- This plate is the seat on top of a robot's welded pedestal. It joins three uprights to the box-tube beam they carry.
- Datum: the middle of the plate's underside.
- Below: two end columns, 30 mm wide and 121 mm deep at the joint, centred 210 mm either side; between them a folded column with a 140 mm wide front face.
- Above: a tube 120 mm wide and 140 high with 8 mm corner radii. Its underside is 25 mm above the datum. It ends flush with one end of the plate and runs on 929 mm past the other.
- Loads: about 0.7 kN m bending from the overhang, up to 0.8 kN m twist round the tube, 1.1 kN along it.
- The frame is welded and stress relieved, and its rail seats are machined afterwards.
- Needed: 400 a year.

The tube must sit without rocking and be welded where the twist is taken. I mill the plate from S235 flat bar, 466 x 130 x 35 mm. That leaves 8 mm beyond each end column for a weld.

A channel 121.2 mm wide, with the tube's own 8 mm corners, cradles it. Rolled tube of this size may be 0.8% over its width, about 121 mm, and then doesn't go into a channel of 120.2 mm. Three recesses, each 106 mm long and 2 mm deeper than the seat, leave four lands. Only these touch the tube.

The lands rise 10 mm up the tube's sides as lips 4.4 mm thick at the top. Twist pulls on one side with 800 / 0.12 = 6.7 kN. Over 148 mm of lip only 1.4 mm thick that is 32 MPa. The steel bears that once, but the twist comes back with every cycle of the robot, and a fillet weld lasts only below about 26 MPa. So the plate is 130 mm wide, and its lips of 4.4 mm take a weld with a 3 mm throat: 6700 / (148 x 3) = 15 MPa. On the front the weld stops for 14 mm, where the tube has a window for the welding jig just above a lip: 6700 / (134 x 3) = 17 MPa.

A 150 x 76 mm window in the middle takes out about 2 kg where no column needs the metal.

The part in build123d (millimetres):

```python
"""Head plate. The beam's seat. Four lands rise flush from its edges and cradle the tube, which is welded to them; long recesses lie between."""

from build123d import *

CUT = Mode.SUBTRACT
HEAD_L, HEAD_W, HEAD_T = 466, 130, 25  # the width leaves lips that bear a weld
LAND_H, LAND_PITCH, RECESS_L, RECESS_DEEP, SEAT_PLAY = 10, 122, 106, 2, 1.2  # the tube may be rolled 1 mm too wide
RECESS_XS = [k * LAND_PITCH for k in (-1, 0, 1)]
HEAD_WINDOW = (150, 76, 15)
TUBE_W = 120
TUBE_H = 140
TUBE_R = 8


def about(middle, size):
    return middle - size / 2, middle + size / 2


def block(xs, ys, zs, mode=Mode.ADD):
    with Locations((min(xs), min(ys), min(zs))):
        Box(abs(xs[1] - xs[0]), abs(ys[1] - ys[0]), abs(zs[1] - zs[0]), align=Align.MIN, mode=mode)


def rounded(us, vs, r=0):
    return [(us[0], vs[0], r), (us[1], vs[0], r), (us[1], vs[1], r), (us[0], vs[1], r)]


def outline(corners):
    """A sketch through (u, v) or (u, v, radius)."""
    with BuildSketch(mode=Mode.PRIVATE) as sketch:
        Polygon(*(c[:2] for c in corners), align=None)
        for u, v, r in (c for c in corners if len(c) > 2 and c[2]):
            fillet(sketch.vertices().sort_by_distance((u, v, 0))[0], r)
    return sketch.sketch


def prism(axis, section, span, mode=Mode.ADD, taper=0, blend=0):
    """A sketch or list of corners, extruded along x (y, z), y (x, z) or z (x, y); blend rounds the edges of its smaller end."""
    plane, sign = {"x": (Plane.YZ, 1), "y": (Plane.XZ, -1), "z": (Plane.XY, 1)}[axis]
    sketch = outline(section) if isinstance(section, list) else section
    with BuildPart(mode=Mode.PRIVATE) as bar:
        with BuildSketch(plane.offset(sign * span[0])):
            add(sketch)
        extrude(amount=sign * (span[1] - span[0]), taper=taper)
        if blend:
            fillet(bar.faces().filter_by(plane).sort_by(SortBy.AREA)[0].edges(), blend)
    add(bar.part, mode=mode)


def window(length, width, r):
    return rounded(about(0, length), about(0, width), r)


top = HEAD_T + LAND_H
with BuildPart() as plate:
    prism("z", window(HEAD_L, HEAD_W, 1), (0, top))
    prism("z", window(*HEAD_WINDOW), (0, top), CUT)
    prism("x", rounded(about(0, TUBE_W + SEAT_PLAY), (HEAD_T, HEAD_T + TUBE_H), TUBE_R), about(0, HEAD_L), CUT)
    for x in RECESS_XS:
        block(about(x, RECESS_L), about(0, HEAD_W), (HEAD_T - RECESS_DEEP, top), CUT)

result = plate.part
```
